- Turns a gripper's hook shaft, 30 mm steel, through 110 degrees, driven by an air cylinder.
- Datum: the shaft's axis, hooks folded. The cylinder's pin is 60.3 mm outward and 47.1 mm above it.
- From the pin the rod runs back inward, almost level, over the shaft.
- The rod's fork is 27 mm square. Its slot is 14 wide and ends 56 mm from the pin; behind that it is solid.
- The 14 mm pin turns in a dry bush, 16 mm outside and 12 long with a 1 mm flange, which the crank must hold.
- A bracket passes 99 mm above the shaft's axis.
- Force at the pin: up to 1,870 N.
- 12 a year.

Pin and shaft are 76.5 mm apart, and with the hooks folded the fork lies back over the crank. A straight-sided lever would all but touch the solid end of the fork's slot. So the crank is a comma: on the rod's side it has a hollow of 45 mm radius, which leaves about 6 mm of air, and a back of 75 mm radius restores the width.

It is 10 mm thick. With the bush it fills about 12 of the slot's 14 mm. The eye has a radius of 15, so 7 mm of steel remain on each side of the bush: 1,870 N over 140 mm² is 13 MPa. When it points straight up the eye reaches 91.5 mm and passes under the bracket.

A boss of 28 mm radius surrounds the shaft, to which the crank is welded; S355 suits that. The laser cuts the outline, the eye is reamed for its bush, and crank and shaft are zinc plated together.

The model, in CadQuery:

```python
"""Crank."""

from math import sqrt
import cadquery as cq

LEAD_IN = 0.5
WELD_PLAY = 0.3  # of a cut hole round what is welded into it
SHAFT_D = 30
CRANK_T, CRANK_L, CRANK_EYE_R, CRANK_BOSS_R, CRANK_BACK_R, CRANK_THROAT_R = 10, 76.5, 15, 28, 75, 45
CLEVIS_PIN_D = 14
CRANK_BUSH = (CLEVIS_PIN_D, 16, 12, 22)
X = cq.Vector(1, 0, 0)


def crank_blank():
    """A comma: a round back and a hollow throat, each tangent to the boss and the eye, which lies on x."""
    boss, eye = cq.Vector(0, 0), cq.Vector(CRANK_L, 0)

    def flank(r, sign):
        a, b = r + sign * CRANK_BOSS_R, r + sign * CRANK_EYE_R
        x = (a * a - b * b + CRANK_L ** 2) / (2 * CRANK_L)
        centre = cq.Vector(x, -sqrt(a * a - x * x))
        return [centre + (p - centre).normalized() * r for p in (boss, (boss + eye) * 0.5, eye)]

    back, throat = flank(CRANK_BACK_R, -1), flank(CRANK_THROAT_R, 1)
    return (
        cq.Workplane("XY")
        .moveTo(throat[0].x, throat[0].y)
        .threePointArc(throat[1], throat[2])
        .threePointArc(eye + X * CRANK_EYE_R, back[2])
        .threePointArc(back[1], back[0])
        .threePointArc(boss - X * CRANK_BOSS_R, throat[0])
        .close()
        .moveTo(0, 0)
        .circle((SHAFT_D + WELD_PLAY) / 2)
    )


crank = (
    crank_blank()
    .moveTo(CRANK_L, 0)
    .circle(CRANK_BUSH[1] / 2)
    .extrude(CRANK_T)
    .faces("<Z")
    .edges(cq.selectors.RadiusNthSelector(0))
    .chamfer(LEAD_IN)
)

result = crank
```
